Design the seat for one of a drone's two battery packs. It lies on the hub's upper plate, 2 mm thick. Origin at the hub's centre on the plate's top face, x aft, mm.

The pack is 150 x 50 x 35 mm, 590 g, in a soft wrap, and centred at (7, 43). A strap 16 mm wide and 1 mm thick goes round pack and seat at x = 0 and stays threaded when the pack is out. A deck stands 45 mm above the plate as far aft as x = 56, with fixings that hang 1.5 mm below it as far aft as x = 50, and stays on, so the pack must leave toward the tail. Plugs stand inboard of y = 16, and pillars outboard of y = 71.

Screw heads stand up to 1.6 mm proud of the plate at (±39.8, 23) and (±12.5, 33). They must stay reachable with the seat in place. So must one aft of it, 4.7 mm across, at (88, 33.5). M2.5 x 5 screws hold the seat from below, through holes in the plate at (±21, 38) and (±13, 60). Landings reach three times the weight. The pack's place sets the aircraft's balance. Five a year.

The pack has to sit in one place, yet leave under a deck. Under the deck's fixings 43.5 mm is free, and the 35 mm pack leaves 8.5 mm of that. I give 5 mm to the floor and 3.5 mm to lifting. Lips 3.3 mm high at both ends fix the pack lengthwise with 0.5 mm of play each, and it still lifts over them and slides aft. Lifted level, it has only 0.2 mm to spare, less than a powder print can be out, so only its aft end is raised: 3.3 mm at the aft lip is 2.6 mm under the last fixing, which leaves 0.9 mm there. The lips are 2.5 mm thick, so the seat's aft end, at x = 85, stays 0.7 mm off the screw head at (88, 33.5). Lips 3 mm thick would leave 0.2 mm there, and a powder print can be 0.3 mm out.

PA12 printed from powder suits the mix of lips, pockets and openings at five a year. A groove underneath, 17 mm wide and 1.5 mm deep, keeps the strap threaded and the seat flat on the plate. Slots over the four screw heads let it sit down and let a key through.

Four brass inserts enter from below for screws through the plate. Their holes are 4.2 mm deep, so 0.8 mm of nylon keeps metal away from the soft pack. Two large windows save about 11 g.

The part in CadQuery (millimetres):

```python
"""Pack tray right. A pack lies between its two lips, which set the balance and take a knock. The strap runs in a groove under it,
and every hub screw that it spans has a window"""

import math

import cadquery as cq

LEAD_IN = 0.5
INSERT_D = 3.5
INSERT_L = 4
ARM_ANGLES = [150, 210, 330, 30, 270, 90]   # front right, front left, rear left, rear right, left, right
PIVOT_R = 46
CLAMP_RS = (33, 90)
CLAMP_PITCH = 25
PACK_X, PACK_Y, PACK_SIZE, STRAP_W = 7, 43, (150, 50, 35), 16
PACK_TRAY_T, PACK_LIP, PACK_PLAY, STRAP_T = 5, (2.5, 3.3), 0.5, 1         # the tray's end lips: thickness and height
PACK_TRAY_HOLES = [(s * x, y) for s in (-1, 1) for x, y in ((21, 38), (13, 60))]
ON = (True, True, False)

PIVOTS = [(PIVOT_R * math.cos(math.radians(a)), PIVOT_R * math.sin(math.radians(a))) for a in ARM_ANGLES[:4]]

(length, width, _), (lip_t, lip_h) = PACK_SIZE, PACK_LIP
room = length + 2 * PACK_PLAY

part = (
    cq.Workplane("XY", origin=(PACK_X, PACK_Y, 0))
    .box(room + 2 * lip_t, width - 1, PACK_TRAY_T, centered=ON)
    .edges("|Z").fillet(3)
)
for s in (-1, 1):
    near, far = s * 28, PACK_X + s * (length / 2 - 8)
    window = (
        cq.Workplane("XY", origin=((near + far) / 2, PACK_Y + 2, 0))
        .box(abs(far - near), width - 20, PACK_TRAY_T, centered=ON)
        .edges("|Z").fillet(5)
    )
    part = part.cut(window)

pivot_slots = (
    cq.Workplane("XY")
    .pushPoints([(x, y - 3) for x, y in PIVOTS if y > 0])
    .slot2D(6 + 7.5, 7.5, 90)
    .extrude(PACK_TRAY_T)
)
clamp_slot = (
    cq.Workplane("XY", origin=(0, CLAMP_RS[0], 0))
    .slot2D(CLAMP_PITCH + 6.5, 6.5)
    .extrude(PACK_TRAY_T)
)
part = part.cut(pivot_slots).cut(clamp_slot)

lips = (
    cq.Workplane("XY", origin=(PACK_X, PACK_Y, PACK_TRAY_T))
    .rarray(room + lip_t, 1, 2, 1)
    .box(lip_t, width - 10, lip_h, centered=ON)
)
part = part.union(lips).faces(">Z").edges().chamfer(LEAD_IN)

strap_groove = cq.Workplane("XY", origin=(0, PACK_Y, 0)).box(STRAP_W + 1, width, STRAP_T + 0.5, centered=ON)
inserts = (
    cq.Workplane("XY")
    .pushPoints(PACK_TRAY_HOLES)
    .circle(INSERT_D / 2)
    .extrude(INSERT_L + 0.2)              # blind, so that no metal meets the pack
)

result = part.cut(strap_groove).cut(inserts)
```
